The lower side of a crane's box girder needs closing over a length of 19.03 m, in pieces that come from 6 m stock plate. Two webs, 8 mm thick, stand on it with their middles 275 mm either side of the centre line; once it is on, the joints can be reached only from outside. The girder is 1,400 mm deep and bends with up to 1,050 kN m at midspan, in nearly every working cycle. The shop builds twenty girders a year.

Even if the flanges carried the whole moment alone, the pull would be 1,050 / 1.385 = 758 kN. On 600 by 15 mm that is 84 MPa, a modest stress for S355 with butt welds under repeated load.

The webs' outer faces are 279 mm from the centre line. A width of 600 mm leaves a 21 mm ledge on each side for the outside fillet weld.

The length is divided into five equal plates of 3,806 mm. An odd number puts the middle of a plate at midspan, so the nearest splice is 1.9 m from the greatest moment. All five are laser-cut rectangles without holes, bevelled alike at both short ends, so any plate fits any place: 100 a year from one drawing.

A butt weld between square ends 15 mm thick can't be trusted to go right through, which this pull needs in every cycle. So both short ends of every plate are bevelled by 30 degrees from the underside, 13 mm deep, down to a 2 mm land. The five are joined on the floor, with the root gouged out and welded from the other side, and the bead on that side ground flush where the webs will stand, before the flange goes on the webs. At the flange's two outer ends the bevel stays empty; it takes only 7.5 mm off the underside there.

CAD program (CadQuery, mm):

```python
"""Bottom flange."""

import cadquery as cq

GIRDER_W = 600
FLANGE_T = 15
FLANGE_LENGTHS = 5
NOTCH_X = 9500
BOTTOM_FLANGE_L = 2 * (NOTCH_X + FLANGE_T) / FLANGE_LENGTHS
LAND, BEVEL = 2, 7.5  # at the splices; 7.5 along the underside makes 30 degrees

# Seen from the side, with the webs' face on top
half, top = BOTTOM_FLANGE_L / 2, FLANGE_T / 2
side = [(BEVEL - half, -top), (half - BEVEL, -top), (half, top - LAND), (half, top), (-half, top), (-half, top - LAND)]

result = cq.Workplane("XZ").polyline(side).close().extrude(GIRDER_W / 2, both=True)
```
